The left wall of our crash cart is a 4 mm plastic sheet, and its upper part needs a stiffener on the inside. Take the middle of the stiffener as datum, on the wall's inner face.

Three 4.2 mm tapping screws come through the wall from outside, at −160, 0 and 160 mm along it. The columns that hold the wall's edges have their faces at ±180 mm. Steel slide carriers stand 18 mm inside the wall, and there is free height from 35 mm below the datum to 18 mm above it. A knee or a bed can push with 150 N at mid-length. The place is dry, but disinfectant may run down the wall. 3,000 a year, please.

A stock aluminium tube does this with a saw and a drill. I take 6063-T6, 30 x 15 mm with a 2 mm wall, anodised against disinfectant. Laid flat on the wall it is 15 mm deep, which leaves 3 mm to the slide carriers.

The length of 356 mm leaves 2 mm to each column, so it drops in without fitting. Taken as a beam over the 360 mm between columns, 150 N in the middle gives 13.5 N m. At the middle screw hole that is about 20 MPa, far below yield, and the tube bends some 0.4 mm.

The three 3.4 mm pilot holes go through the near wall only. The 2 mm of aluminium there takes the thread of the tapping screws, and the face toward the drawers stays whole.

The model, in FreeCAD:

```python
"""Side rail. The origin is the tube's centre, 7.5 mm inward of the datum on the wall's inner face; the wall lies toward -Y."""

import FreeCAD as App
import Part
from FreeCAD import Vector

CROSS_H, CROSS_T, CROSS_WALL, CROSS_R, CROSS_PILOT = 30, 15, 2, 2.5, 3.4
SIDE_RAIL_L = 356
SIDE_RAIL_FIX = (-160, 0, 160)


def rounded_bar(width, height, radius):
    bar = Part.makeBox(
        SIDE_RAIL_L, width, height, Vector(-SIDE_RAIL_L / 2, -width / 2, -height / 2)
    )
    long_edges = [e for e in bar.Edges if e.BoundBox.XLength > SIDE_RAIL_L / 2]
    return bar.makeFillet(radius, long_edges)


bore = rounded_bar(CROSS_T - 2 * CROSS_WALL, CROSS_H - 2 * CROSS_WALL, CROSS_R - CROSS_WALL)

holes = [
    Part.makeCylinder(CROSS_PILOT / 2, CROSS_T, Vector(x, 0, 0), Vector(0, -1, 0))
    for x in SIDE_RAIL_FIX
]

result = rounded_bar(CROSS_T, CROSS_H, CROSS_R).cut(bore).cut(holes)
Part.show(result)
```
